This is the vertical member of a small frame between an elbow pin and a lifting boom. Measure outward from the pin's axis and upward from the bottom rail's centre line.

It stands on the bottom rail, whose top face is at 20 mm. The top rail, centred at 216 mm, butts against its back at 185 mm out. A diagonal stay meets the back at about 401 mm. The plate that closes the bottom rail is welded to the front, up to 31 mm. The boom's pivot lies at 266 mm out and 408 mm up, between two cheeks fixed to the member's sides; the hinge between them is 59.4 mm wide and needs a little play. The boom's tail sweeps a 35 mm radius about the pivot. Between the rails the member passes up to 17 kN of outward shear when the lift stalls. We need 300 a year.

Width comes from the hinge. With the cheeks on its sides, a 60 mm member leaves 0.3 mm of play on either side of 59.4 mm, and no spacers are needed. Depth is limited by the boom's tail, which comes in to 231 mm; a 40 mm deep tube ends at 225 mm and clears it.

So I use rectangular tube, 60 × 40 × 4 mm, in S355. With 17 kN across the 216 mm between the rails, and the bend shared by both ends, each joint takes about 1.8 kN m. Over 8,500 mm³ that is some 220 MPa, against a yield of 355.

It is sawn square to 410 mm and reaches 430 mm, which gives the cheeks a landing above and below the pivot's height. Everything is welded to its outside, so it needs no holes.

The part in build123d (millimetres):

```python
"""Upright, drawn lying down: its foot is at x = 0 and its top toward +x, with its width along y and its depth along z.

BOTTOM_RAIL_Z and UPRIGHT_TOP count from a level 28 mm above the bottom rail's centre line.
"""

from collections import namedtuple
from build123d import *

Tube = namedtuple("Tube", "w h wall r")
FRAME_TUBE = Tube(60, 40, 4, 6)
BOTTOM_RAIL_Z = -28
UPRIGHT_TOP = 402
UPRIGHT_FOOT = BOTTOM_RAIL_Z + FRAME_TUBE.h / 2


def tube_section(tube):
    with BuildSketch() as section:
        RectangleRounded(tube.w, tube.h, tube.r)
        RectangleRounded(tube.w - 2 * tube.wall, tube.h - 2 * tube.wall, tube.r - tube.wall, mode=Mode.SUBTRACT)
    return section.sketch


tube = FRAME_TUBE
start = 0
end = UPRIGHT_TOP - UPRIGHT_FOOT

with BuildPart() as length:
    extrude(Plane.YZ.offset(start) * tube_section(tube), amount=end - start)

result = length.part
```
